- Turns a piston's 2.68 mm stroke into equal, opposite movement of two gripper jaws.
- Datum: piston axis and the wedge's top face, which stops against a flat roof when the jaws are closed.
- Jaw slots: one each side of the middle plane, 9.56 mm wide square to their ramps, 25° to the axis, leaning opposite ways: seen from either side, the farther one leans to the right going up. Both midlines cross the axis 3.25 below the top face. Slot floors lie 4.14 from the middle plane; their roots are R0.5.
- Shaft: M4 × 0.5 stud, 6.3 long, entering from above; its shoulder seats on the top face.
- Room: 6.9 high, so that a plate below is cleared at full stroke.
- Load: 97 N down, 84 N up, all of it on one side when one finger touches first. Greased sliding.
- 1,500 a year.

Two crossed ribs, joined where they overlap, put one pair of parallel ramps in each jaw slot. Each rib is 9.5 thick square to its ramps, which leaves 0.03 a side before the jaws are plated.

The ribs lie side by side and push opposite ways, which tries to twist the wedge about its axis. Its sides are 8.2 apart, 0.04 from each slot floor, and stop that.

With one finger blocked and friction of 0.1, a ramp takes 97.4 / (sin 25° + 0.1 cos 25°) = 190 N on about 20 mm², or 9 N/mm². That is light, but it slides at every stroke, so I use 16MnCr5, milled one rib from each side, tapped, case-hardened, and ground on ramps and sides. A 0.8 bevel keeps those faces clear of the slot roots.

At 6.5 high it clears the plate by 0.4. The shape is the same either way up, with a countersink at both ends of the thread, so it can't be fitted upside down.

CAD program (CadQuery, mm):

```python
"""Wedge. Two crossed ribs side by side, joined where they overlap"""

import math
import cadquery as cq

RAMP = 25  # ramps to the piston's axis: 107 N when closing on 32 mm fingers, with friction of 0.1 on ramps, sides and guides
SLOPE = math.tan(math.radians(RAMP))
STUD = 4
WEDGE_H, WEDGE_W = 6.5, 8.2
RIB_T = 9.5  # square to the ramps
RIB_SHIFT = SLOPE * WEDGE_H / 2  # of a rib's middle from the axis, at the top face; the wedge is the same either way up
RIB_GAP = 0.15  # of a rib from the middle plane
RIB_TRIM = 0.3  # off the pointed corners
RIB_BEVEL = 0.8  # keeps the ramps and sides clear of the slot's roots, where the grinding ends
WEDGE_MOUTH_D = 4.2  # countersinks that lead the shaft in


def ramp_x(side, down, play=0):
    """x of the outer (1) or inner (-1) ramp of the right jaw's rib, at a depth below the wedge's top."""
    return RIB_SHIFT + side * (RIB_T / 2 + play) / math.cos(math.radians(RAMP)) - down * SLOPE


def rib_outline():
    """x, z of the right jaw's rib, anticlockwise; the wedge's top is z = 0."""
    trim = RIB_TRIM / SLOPE
    nose, heel = ramp_x(1, trim), ramp_x(-1, WEDGE_H - trim)
    return [(ramp_x(-1, 0), 0), (heel, trim - WEDGE_H), (heel, -WEDGE_H), (ramp_x(1, WEDGE_H), -WEDGE_H), (nose, -trim), (nose, 0)]


rear = rib_outline()
front = [(-x, z) for x, z in rear[::-1]]
mouth = (WEDGE_MOUTH_D - STUD) / 2

section = cq.Sketch().rect(RIB_T, WEDGE_W).vertices().chamfer(RIB_BEVEL).reset()
bar = (
    cq.Workplane(cq.Plane((0, 0, -WEDGE_H / 2), (1, 0, -SLOPE), (SLOPE, 0, 1)))
    .placeSketch(section)
    .extrude(RIB_T, both=True)
)
rib = (
    cq.Workplane("XZ", origin=(0, RIB_GAP, 0))
    .polyline(rear)
    .close()
    .extrude(RIB_GAP - WEDGE_W / 2)
    .intersect(bar)
)

web = (
    cq.Workplane("XZ")
    .polyline(rear)
    .close()
    .extrude(RIB_GAP, both=True)
    .intersect(cq.Workplane("XZ").polyline(front).close().extrude(RIB_GAP, both=True))
)
wedge = (
    web.union(rib)
    .union(rib.rotate((0, 0, 0), (0, 0, 1), 180))
    .cut(cq.Workplane("XY").circle(STUD / 2).extrude(-WEDGE_H))
    .edges("%CIRCLE")
    .chamfer(mouth)
)

result = wedge
```
